On the palm of a child's soft hand exoskeleton, a braided cord 0.6 mm thick has to be led close over a rubber sheet 0.6 mm thick. The guide holds the cord's middle 1.1 mm above the sheet's outer face and is carried by the sheet alone, through an opening of 5.2 x 3.4 mm with 1 mm corners; the skin side is later covered with foam 3 mm thick. The cord pulls with 25 N, slides at every grasp, and at full closure leaves up to 80 degrees to one side, so the guide takes about 32 N toward that side and back along the cord. It sees sweat, and 240 are needed a year.

A small arch with a smooth eye, held by a thin sheet, suits sintered PA12: the curved eye needs no tool. Tumbling smooths the outside, but its stones can't enter an eye of 1.5 mm; an abrasive cord drawn to and fro through each eye smooths it and breaks the edges of its floor.

The eye is 1.5 mm wide and 1.05 mm high. Its mouths flare with a 1.5 mm radius at the top and both sides, so that a cord leaving sideways bends round a curve and not over an edge. The arch is 6.4 mm wide, 5 mm long and 4 mm high.

The eye's floor is flat and lies 0.3 mm under the eye's middle, so the cord lies on it with its middle at 1.1 mm. At both mouths the floor is a lip that stands 0.8 mm past the neck, and sintered PA12 needs 0.8 mm there. The lip has that: 1.1 - 0.3 = 0.8 mm. A floor as deep as the eye's radius would leave only 1.1 - 0.75 = 0.35 mm.

The load acts above the sheet and tips the guide. A foot of 9 x 14.2 mm lies under the sheet, 1 mm thick, and reaches 11 mm back along the cord to resist that. It is bonded over about 100 mm², so 32 N gives about 0.3 MPa in shear. The oblong neck fills the opening and sets the guide's heading while the bond cures. The foot's upper face is crowned by 0.2 mm to follow the curved sheet, and its rim is rounded toward the skin.

The part in CadQuery (millimetres):

```python
"""Cord guide. An arch with an eye for the cord along y, 1.1 above the sheet's outer face, which is z = 0. The sheet stretches over the arch, and closes round the neck under it."""

import math
import cadquery as cq

PLAY = 0.2
SHEET = 0.6
FOOT_TAIL, FOOT_THICKNESS, FOOT_DISH = 11, 1, 0.2  # the tail keeps the fitting upright under its load; the dish follows the arm's curve
FOOT_WIDTH, FOOT_AHEAD, FOOT_CORNER, FOOT_EDGE = 9, 3.2, 3, 0.4
GUIDE_WIDTH, GUIDE_LENGTH, GUIDE_CROWN, GUIDE_ROUND, GUIDE_EDGE = 6.4, 5, 2.9, 2.6, 0.5  # the crown stands this far over the eye's middle
GUIDE_NECK, GUIDE_NECK_ROUND = (5.2, 3.4), 1  # an oblong, which sets the guide's heading while the bond cures
EYE, EYE_ROUND = 1.5, 1.5  # both mouths of an eye flare, and bend the cord by a radius of three diameters
LOW_EYE = 1.1
GUIDE_FLOOR = 0.3  # the eye's floor lies this far under its middle: the cord's radius, which leaves a lip of 0.8 at both mouths


def eye(length, floor=EYE / 2):
    """The way for the cord along z, with a flat floor toward +y. Toward -y and both sides, where the cord bears, its mouths flare."""
    mouth = EYE / 2 + EYE_ROUND
    end = length / 2
    straight = end - EYE_ROUND
    mid_x = mouth - EYE_ROUND * math.sqrt(0.5)
    mid_z = straight + EYE_ROUND * math.sqrt(0.5)
    flank = (
        cq.Workplane("XZ")
        .moveTo(0, -end - PLAY)
        .lineTo(mouth, -end - PLAY)
        .lineTo(mouth, -end)
        .threePointArc((mid_x, -mid_z), (EYE / 2, -straight))
        .lineTo(EYE / 2, straight)
        .threePointArc((mid_x, mid_z), (mouth, end))
        .lineTo(mouth, end + PLAY)
        .lineTo(0, end + PLAY)
        .close()
        .wire()
    )
    bearing = cq.Workplane("XZ").add(flank.val()).toPending().revolve(180, (0, 0, 0), (0, -1, 0))
    bed = cq.Workplane("XZ").add(flank.val()).toPending().extrude(-floor).mirror("YZ", union=True)
    return bearing.union(bed)


def foot_outline():
    """From the middle of the guide, with the tail toward -y."""
    return (
        cq.Sketch()
        .push([(0, (FOOT_AHEAD - FOOT_TAIL) / 2)])
        .rect(FOOT_WIDTH, FOOT_AHEAD + FOOT_TAIL)
        .reset()
        .vertices()
        .fillet(FOOT_CORNER)
    )


def foot():
    """The foot of the guide, under the sheet whose outer face is z = 0; it is flat and has a round rim toward the skin."""
    radius = (FOOT_WIDTH / 2) ** 2 / (2 * FOOT_DISH)
    dish = (
        cq.Workplane("XZ", origin=(0, 0, -SHEET - radius))
        .circle(radius)
        .extrude(1.5 * FOOT_TAIL, both=True)
    )
    return (
        cq.Workplane("XY", origin=(0, 0, -SHEET))
        .placeSketch(foot_outline())
        .extrude(-FOOT_THICKNESS)
        .faces("<Z")
        .edges()
        .fillet(FOOT_EDGE)
        .intersect(dish)
    )


height = LOW_EYE

arch = (
    cq.Workplane("XY")
    .box(GUIDE_WIDTH, GUIDE_LENGTH, height + GUIDE_CROWN, centered=(True, True, False))
    .edges("|Y and >Z")
    .fillet(GUIDE_ROUND)
    .faces("<Y or >Y")
    .edges("not <Z")
    .fillet(GUIDE_EDGE)
)

neck = (
    cq.Workplane("XY")
    .rect(*GUIDE_NECK)
    .extrude(-SHEET - FOOT_THICKNESS / 2)
    .edges("|Z")
    .fillet(GUIDE_NECK_ROUND)
)

result = (
    arch
    .cut(eye(GUIDE_LENGTH, GUIDE_FLOOR).rotate((0, 0, 0), (1, 0, 0), -90).translate((0, 0, height)))
    .union(neck)
    .union(foot())
)
```
